The fingertips of a robot hand are soft vinyl caps. Each needs a firm core that gives it shape and joins it to the finger. Five per hand make 250 a year.

- Cap: bought, 8.7 mm bore, some 23 mm deep, with a round end. It must stay on by its own grip, and be replaceable.
- Finger: ends in a flat seat with a tenon, 4 × 5.5 mm and 7 mm long. A threaded M2 insert lies across its 4 mm thickness, 3.8 mm above the seat, flush with one side.
- Screw: M2 × 6, head 4 mm in diameter and 1.6 mm high. It must not work loose or scratch what the hand holds.
- The tip takes side knocks of 8 N.

To hold the cap without glue, the core is wider than the cap's bore: 9.5 mm against 8.7 mm, a stretch of 9%. It is 23.7 mm long with a round end that fills the cap.

I print it upright in PETG, in fine 0.1 mm layers, because the cap would show coarse steps on the dome. It needs no support.

The socket for the tenon is 4.3 × 5.8 mm and 7.4 mm deep. All the play across the thickness is on the side away from the screw's head, so the screw pulls the tenon flat against the near wall. That wall is 1.6 mm thick under the head. At its corners the socket leaves about 1 mm of plastic, which is to be tested with the knock.

The screw's head lies in a recess and the cap stretches over it. The cap keeps it from backing out and covers it against the object. A clearance hole on the far side takes the screw's end.

The model, in CadQuery:

```python
"""Tip core."""

import math
import cadquery as cq

LEAD_IN = 0.1
M2_CLEAR = 2.2
TENON = (4, 5.5, 7)
TIP_SCREW_Z, TIP_SCREW_SEAT = 3.8, 3.6
CORE_D, CORE_L = 9.5, 23.7

r = CORE_D / 2
shoulder = CORE_L - r
arc_mid = r * math.sqrt(0.5)

# Round core with a domed end
core = (
    cq.Workplane("XZ")
    .lineTo(r, 0)
    .lineTo(r, shoulder)
    .threePointArc((arc_mid, shoulder + arc_mid), (0, CORE_L))
    .close()
    .revolve(360, (0, 0, 0), (0, 1, 0))
)

# Socket for the tenon
socket = (
    cq.Workplane("XY")
    .box(TENON[0] + 0.3, TENON[1] + 0.3, TENON[2] + 0.4, centered=(True, True, False))
    .translate((-0.15, 0, 0))
)
core = core.cut(socket)

# Tip screw: head recess, then the bore with a lead-in chamfer at its mouth
seat = cq.Workplane("YZ", origin=(TIP_SCREW_SEAT, 0, TIP_SCREW_Z))
core = core.cut(seat.circle(2.2).extrude(CORE_D))
core = core.copyWorkplane(seat).cskHole(
    M2_CLEAR, M2_CLEAR + 2 * LEAD_IN, 90, depth=TIP_SCREW_SEAT + TENON[0] / 2 + 1.2
)

result = core
```
